- Catches brass chips under a key cutter, lets them be swept into a drawer, and keeps them off a slide below.
- Datum: x from the middle, y backward, z up from the bench.
- Stands on a cover with its top at z 82.5. M4 posts come up at (±46, -52); 3.5 mm tapping screws from below at (±85, 50).
- The slide below reaches z 86, y -20 to 72; leads loop above it behind y 5.
- A pillar, 24 mm wide, y 18 to 62, rises from it and travels 30 mm either way. A plate, 144 mm wide, rides on the pillar, underside z 115, y 3 to 68. The leads pass through it in a rubber grommet, which hangs to z 113.2 at y 6 to 18 and reaches 15 mm to the right of the pillar's middle.
- Drawer: 65 mm wide, y -134 to -45, bottom z 85, rim z 94.5; it leaves forward.
- A shield sweeps over x ±86, lower edge at z 98, and z 117 behind y 0. Inside it a motor's mounting plate hangs to z 97.5.
- Tracks beside it, outside x 94, reach z 92.
- A column's wall closes the back at y 64; between x ±102 it is set back, as a bay, to y 79.5.
- 1,500 a year.

Two levels are needed. In front the floor lies at z 95, under the shield's edge and 0.5 mm above the drawer's rim, so chips sweep straight in. Behind, a deck at z 113 makes room for the leads.

The pillar's slot is 87 mm wide: 24 for the pillar, 60 of travel and 3 to spare. The travelling plate covers nearly all of it, and a lip 1.5 mm high along the front edge stops chips that slide toward it, 0.5 mm below the plate.

At the right end of the travel the leads' grommet reaches x 45, 1.5 mm past the slot, and would clear a flat deck by only 0.2 mm, which a moulding of this size can't be trusted to keep. So the deck is sunk 1 mm there, from the slot's end to x 47 and from y 6.5 to 18. That leaves 1.2 mm under the grommet, and 1.5 mm of deck. The recess starts behind the lip's root, and is wide enough: the grommet's end is round, and only its part from y 8 to 16 passes the slot.

So much shape in one piece calls for moulding. It is ABS with 2.5 mm walls. The rim stands 20 mm above the floor at the front corners and higher along the sides, and the wings spread over the tracks to catch more.

The drawer's channel runs out through the prow. Its sides lean 3 degrees, because the mould's halves shut there.

Two wells reach down to the posts' screws, two bosses take the screws from below, and a thin skirt closes the gap to the cover.

The part in build123d (millimetres):

```python
"""Tray."""

import math
from build123d import *

WALL = 2.5  # of the large mouldings
COVE, RIB_ROOT = WALL / 2, 0.6  # radii of inside corners: between walls, and at the roots of ribs and bosses
DRAFT, SHUT_OFF = 1, 3  # degrees: of walls, and of edges where the halves of a mould meet
CLEAR = {3: 3.4, 4: 4.5, 5: 5.5, 6: 6.6}
PILOT = 2.8
DOWN = (0, 0, -1)
RIGHT = (1, 0, 0)
BACK = (0, 1, 0)
BED_DEPTH = 32
Z_BASE_DEPTH = 7
X_RANGE, Y_RANGE, Z_RANGE = (-22, 38), (-12, 43), (-12, 18)
X_SEAT = 67
Z_SEAT = 75
TRAVEL = {"X": X_RANGE[1] - X_RANGE[0], "Y": Y_RANGE[1] - Y_RANGE[0], "Z": Z_RANGE[1] - Z_RANGE[0]}
BASE_TOP = X_SEAT - BED_DEPTH
COLUMN_FRONT = Z_SEAT + Z_BASE_DEPTH
RISER_HALF = 12
RISER_BACK = 62
GROMMET_REACH = 15  # of the leads' grommet, to the right of the pillar's middle
CAP_POSTS_FRONT = [(-46, -52), (46, -52)]
CAP_POST = 45
CAP_TOP = BASE_TOP + CAP_POST + WALL
TRAY_LOW, TRAY_RIM, DECK_TOP, TRAY_BACK = 92.5, 115, 113, 63.5
TRAY = [(36.5, -133), (48, -113), (89, -108, 20), (91, -86), (94, -76), (102, -28), (108, 0), (110, 95)]
TRAY_WINGS = [(36.5, -133), (48, -113), (89, -108, 20), (91, -86), (106, -79), (115, -30), (108, 0), (110, 95)]
TRAY_RIM_LINE = [(-150, 98), (-131, 98), (-114, TRAY_RIM), (-78, TRAY_RIM), (-30, 129), (6, 116), (110, 116)]
DECK_FRONT_LEFT, DECK_FRONT_RIGHT, DECK_STEP_X = 30, 2, -50
CHANNEL_HALF, CHANNEL_BACK, TRAY_BOSSES = 35.5, -42, [(-85, 50), (85, 50)]
DRAWER_HALF = 32.6
DRAWER_BACK = -45
DRAWER_STOP = DRAWER_BACK + 0.3  # the channel's end, at its floor
BAY_FACE = COLUMN_FRONT - WALL


def outline(corners):
    """A closed wire through corners (x, y) or (x, y, radius)."""
    points, bends, edges = [Vector(c[0], c[1]) for c in corners], [], []
    for k, (corner, p) in enumerate(zip(corners, points)):
        a, b = (points[k - 1] - p).normalized(), (points[(k + 1) % len(points)] - p).normalized()
        radius, half = sum(corner[2:]), math.radians(a.get_angle(b)) / 2
        leg = radius / math.tan(half)
        bends.append((p + a * leg, p + (a + b).normalized() * (radius / math.sin(half) - radius) if radius else None, p + b * leg))
    for (start, middle, end), following in zip(bends, bends[1:] + bends[:1]):
        if middle is not None:
            edges.append(Edge.make_three_point_arc(start, middle, end))
        edges.append(Edge.make_line(end, following[0]))
    return Wire(edges)


def inset(corners, by):
    """The same outline with every side moved inward."""
    points, moved = [Vector(c[0], c[1]) for c in corners], []
    turn = math.copysign(1, sum(a.cross(b).Z for a, b in zip(points, points[1:] + points[:1])))
    for k, (corner, p) in enumerate(zip(corners, points)):
        a, b = (p - points[k - 1]).normalized(), (points[(k + 1) % len(points)] - p).normalized()
        q = p + Vector(-a.Y - b.Y, a.X + b.X) * (turn * by / (1 + a.dot(b)))
        moved.append((q.X, q.Y, *(max(r - by * math.copysign(1, turn * a.cross(b).Z), 0.3) for r in corner[2:])))
    return moved


def both(half):
    """A whole outline from its right half."""
    return [*half, *((-c[0], *c[1:]) for c in reversed(half) if c[0])]


def oblong(a0, a1, b0, b1, *radius):
    return [(a0, b0, *radius), (a1, b0, *radius), (a1, b1, *radius), (a0, b1, *radius)]


def across(axis, at):
    """The plane square to an axis: outlines on it read (y, z), (x, z) or (x, y)."""
    return {"X": Plane.YZ.offset(at), "Y": Plane.XZ.offset(-at), "Z": Plane.XY.offset(at)}[axis]


def stack(axis, *levels):
    """A ruled loft through levels (place on the axis, outline)."""
    return Solid.make_loft([across(axis, at) * outline(corners) for at, corners in levels], ruled=True)


def rise(length, draft=DRAFT):
    return abs(length) * math.tan(math.radians(draft))


def prism(axis, start, end, corners, draft=0):
    """An outline drawn along an axis; with draft it narrows toward its end."""
    if draft:
        return stack(axis, (start, corners), (end, inset(corners, rise(end - start, draft))))
    return Solid.extrude(across(axis, start) * Face(outline(corners)), across(axis, end).origin - across(axis, start).origin)


def inside_corners(shape, least=40):
    """The edges in which two faces meet hollow, at more than that angle."""
    sides = {}
    for face in shape.faces():
        for edge in face.edges():
            sides.setdefault(edge, []).append((face.normal_at(edge @ 0.5), edge % 0.5))
    pairs = ((edge, *pair) for edge, pair in sides.items() if len(pair) == 2)
    return ShapeList(edge for edge, (a, way), (b, _) in pairs if a.get_angle(b) > least and a.cross(b).dot(way) < 0)


def rounded_end(solid, axis, end, radius):
    """The solid with the edges of its first (0) or last (-1) face along the axis rounded."""
    return solid.fillet(radius, solid.faces().sort_by(axis)[end].edges())


def post(axis, start, end, at, d, draft=0.5):
    """A round post of diameter d at its end, which widens toward its start."""
    foot, way = across(axis, start).from_local_coords(at), across(axis, end).origin - across(axis, start).origin
    plane = Plane(foot, z_dir=way)
    return Solid.make_cone(d / 2 + rise(way.length, draft), d / 2, way.length, plane) if draft else Solid.make_cylinder(d / 2, way.length, plane)


def cored(axis, mouth, bottom, spots, d=PILOT - 0.2):
    """Holes that tapered pins of a mould leave, of diameter d at their bottom."""
    cut(*[post(axis, mouth, bottom, spot, d, 0.7) for spot in spots])


def on(way, at, spots):
    """Places on the face at that coordinate, each with its z along way, out of the face."""
    axis = "XYZ"[[abs(v) for v in way].index(1)]
    return [Plane(across(axis, at).from_local_coords(spot), x_dir=BACK if axis == "X" else RIGHT, z_dir=way).location for spot in spots]


def cut(*tools):
    add(list(tools), mode=Mode.SUBTRACT)


def drill(places, d, depth):
    with Locations(*places):
        Cylinder(d / 2, depth, align=(Align.CENTER, Align.CENTER, Align.MAX), mode=Mode.SUBTRACT)


def tray_form(w):
    low, wings = inset(both(TRAY), w), inset(both(TRAY_WINGS), w)
    side = 140 if w else 105.3
    left, right, step = DECK_FRONT_LEFT + WALL - w, DECK_FRONT_RIGHT + WALL - w, DECK_STEP_X + WALL - w
    with BuildPart() as form:
        add(stack("Z", (TRAY_LOW + w, low), (97 + w / 2, inset(low, -0.1)), (107 + w / 2, inset(wings, -0.3)), (132, inset(wings, -0.8))))
        cut(prism("Z", TRAY_LOW - 1, DECK_TOP - WALL + w, [(-side - 0.6, left), (step, left), (step, right), (side, right), (side + 2, 100), (-side - 2, 100)], DRAFT))  # the raised deck
        add([post("Z", TRAY_LOW + w + 1, CAP_TOP + w, spot, 14 - 2 * w, DRAFT) for spot in CAP_POSTS_FRONT])
    return form.part


def tray_sky():
    """All above the tray's rim."""
    return prism("X", -160, 160, [(-170, 98), *TRAY_RIM_LINE[1:-1], (130, 116), (130, 170), (-170, 170)])


def drawer_way():
    """The inside of the channel, which runs out through the prow: there its sides are the mould's shut-off."""
    low, high = CAP_TOP + WALL, 120
    sides = lambda z: oblong(-DRAWER_HALF - rise(z - low, SHUT_OFF), DRAWER_HALF + rise(z - low, SHUT_OFF), -175, DRAWER_STOP + rise(z - low), 2 * COVE)
    return rounded_end(stack("Z", (low, sides(low)), (high, sides(high))), Axis.Z, 0, COVE)


def tray_end():
    """All behind the tray, whose deck reaches on into the bay."""
    return (prism("Z", CAP_TOP - 1, 118, both([(165, 135), (165, TRAY_BACK - 1.9), (100, TRAY_BACK - 1.9), (99, BAY_FACE - 2.3)]), SHUT_OFF)
            + prism("Z", CAP_TOP - 1, DECK_TOP - WALL, oblong(-160, 160, TRAY_BACK - 1.9, 130), SHUT_OFF))


foot = both([(35.5, -126), (46.5, -111.5), (87.5, -106.5, 19), (90.5, 100)])
floor, reach = TRAY_LOW + WALL, RISER_HALF + TRAVEL["X"] / 2 + 1.5
with BuildPart() as skirt:
    add(prism("Z", DECK_TOP - 1, CAP_TOP, foot, 0.5))
    cut(prism("Z", CAP_TOP - 1, DECK_TOP, inset(foot, 1.8), 0.5), tray_form(WALL / 2), tray_sky(), tray_end())
with BuildPart() as channel:
    add(prism("Z", TRAY_LOW + 1, CAP_TOP, oblong(-CHANNEL_HALF, CHANNEL_HALF, -150, CHANNEL_BACK, WALL), DRAFT))
    add(prism("Z", TRAY_LOW, TRAY_LOW + 1, oblong(-CHANNEL_HALF - 2, CHANNEL_HALF + 2, -155, CHANNEL_BACK + 2)))
    fillet(inside_corners(channel.part), COVE)
    add(prism("Z", TRAY_LOW + 1, CAP_TOP, inset(both(TRAY), 0.5), DRAFT), mode=Mode.INTERSECT)
with BuildPart() as tray:
    add(tray_form(0))
    cut(tray_form(WALL), tray_sky())
    fillet(inside_corners(tray.part, 70).filter_by_position(Axis.Z, TRAY_LOW - 1, TRAY_RIM), COVE)
    fillet([edge for edge in inside_corners(tray.part) if edge.length > 40 and edge.center().Z > 100], COVE)  # the creases inside the wings
    cut(tray_end())
    add(skirt.part)
    add([prism("Z", DECK_TOP - 1, CAP_TOP, [(x * (1 + k / abs(x)), y + j, *r) for k, j, *r in ((-3.7, -3.7, 3.5), (4.4, -3.7), (4.4, 3.7), (-3.7, 3.7, 3.5))], 0.7) for x, y in TRAY_BOSSES])
    fillet(inside_corners(tray.part, 70).filter_by_position(Axis.Z, TRAY_LOW - 1, DECK_TOP - 2), RIB_ROOT)
    add(channel.part)
    cut(drawer_way())
    cored("Z", CAP_TOP, DECK_TOP - WALL - 2, TRAY_BOSSES, 2.3)
    drill(on(DOWN, CAP_TOP, CAP_POSTS_FRONT), CLEAR[4], WALL)
    add(prism("Z", DECK_TOP - 1, DECK_TOP + 1.5, oblong(-reach, reach, DECK_FRONT_RIGHT + 1.4, DECK_FRONT_RIGHT + 3.4), DRAFT))  # a lip under the travelling plate's front edge
    fillet(inside_corners(tray.part).filter_by_position(Axis.Z, DECK_TOP - 0.1, DECK_TOP + 0.1), RIB_ROOT)
    cut(prism("Z", DECK_TOP + 2, DECK_TOP - WALL - COVE, oblong(-reach, reach, DECK_FRONT_RIGHT + 3.2, RISER_BACK + 2, 3), DRAFT))
    cut(prism("Z", DECK_TOP + 0.5, DECK_TOP - 1, oblong(reach - 6, TRAVEL["X"] / 2 + GROMMET_REACH + 2, 6.5, 18, 3), 10))  # a recess under the grommet, which passes the slot's right end
    cut(*[prism("Z", floor + 0.5, floor - 0.6, oblong(x - 1.5, x + 1.5, -28 + k * -3, 26), 20) for k, x in enumerate(range(-95, -66, 7))])
    cut(*[prism("Z", DECK_TOP + 0.5, DECK_TOP - 0.6, oblong(s * x - 1.7, s * x + 1.7, front - 1, TRAY_BACK - 3), 20) for s, front in ((-1, DECK_FRONT_LEFT), (1, DECK_FRONT_RIGHT)) for x in range(58, 101, 7)])

result = tray.part
```
